An operator opens and shuts the hood over a grinding machine's chuck many times a shift, often with wet gloves. He needs something to hold.
- The hood weighs about 5.3 kg and swings up on hinges. Allow for a careless pull of 150 N in any direction.
- The grip goes on the outside of the hood's front leaf, an upright steel sheet 2 mm thick, near its lower edge.
- Datum: the leaf's lower corner nearest the workhead. The sheet is whole for 192 along the lower edge; beyond that a notch 62 high is cut out.
- A gloved hand needs 100 of straight grip and 35 behind it.
- There must be no edge or pocket that catches sleeves or holds grinding dust.
- 30 a year.

A bow of round rod gives a grip with no edges and nowhere for dust to settle. It is bent from 8 mm S235, which bends cold and welds well to the hood's sheet.

The legs are 130 mm apart between centres. With bends of 14 radius, 102 of straight grip is left for the hand. The bow is 138 long overall and fits the 192 of whole sheet. The grip's middle stands 42 off the leaf, so 38 is free behind it.

Pulled outward at its middle with 150 N, the grip is at worst a simple beam: 150 x 130 / 4 = 4.9 N m. The rod's section modulus is 50 mm³, so the stress is 97 MPa, well under the 235 at which the steel yields. Pulled upward, each leg takes 75 x 42 = 3.2 N m, or 63 MPa.

Two bends finish it, and it is painted with the hood.

The part in build123d (millimetres):

```python
"""Hood handle.

The origin lies on the leaf's outer face, midway between the legs: 95 along the lower edge from the datum corner, and 28 above that edge.
x points up, y runs along the edge and z points out from the leaf.
"""

from math import acos, sin, tan
from build123d import *

CUT = Mode.SUBTRACT


def rounded_path(corners, radii, closed=True):
    """Lines and tangent arcs through the corners."""
    ends, edges = [], []
    for k, (here, r) in enumerate(zip(corners, radii)):
        if not r:
            ends.append((here, None, here))
            continue
        back, on = (corners[k - 1] - here).normalized(), (corners[(k + 1) % len(corners)] - here).normalized()
        half = acos(back.dot(on)) / 2
        ends.append((here + back * (r / tan(half)), here + (back + on).normalized() * (r / sin(half) - r), here + on * (r / tan(half))))
    for k, (first, crown, last) in enumerate(ends):
        if crown is not None:
            edges.append(Edge.make_three_point_arc(first, crown, last))
        following = ends[(k + 1) % len(ends)][0]
        if (closed or k + 1 < len(ends)) and (following - last).length > 1e-5:
            edges.append(Edge.make_line(last, following))
    return Wire(edges)


def bent(corners, r, d, bore=0):
    """A rod or tube bent through the corners."""
    corners = [Vector(c) for c in corners]
    with BuildSketch(Plane(origin=corners[0], z_dir=corners[1] - corners[0])) as section:
        Circle(d / 2)
        if bore:
            Circle(bore / 2, mode=CUT)
    sweep(section.sketch, rounded_path(corners, [0, *[r] * (len(corners) - 2), 0], closed=False))


HOOD_HANDLE = [(0, -65, 0), (0, -65, 42), (0, 65, 42), (0, 65, 0)], 14, 8  # corners, bend radius, rod

with BuildPart() as handle:
    bent(*HOOD_HANDLE)

result = handle.part
```
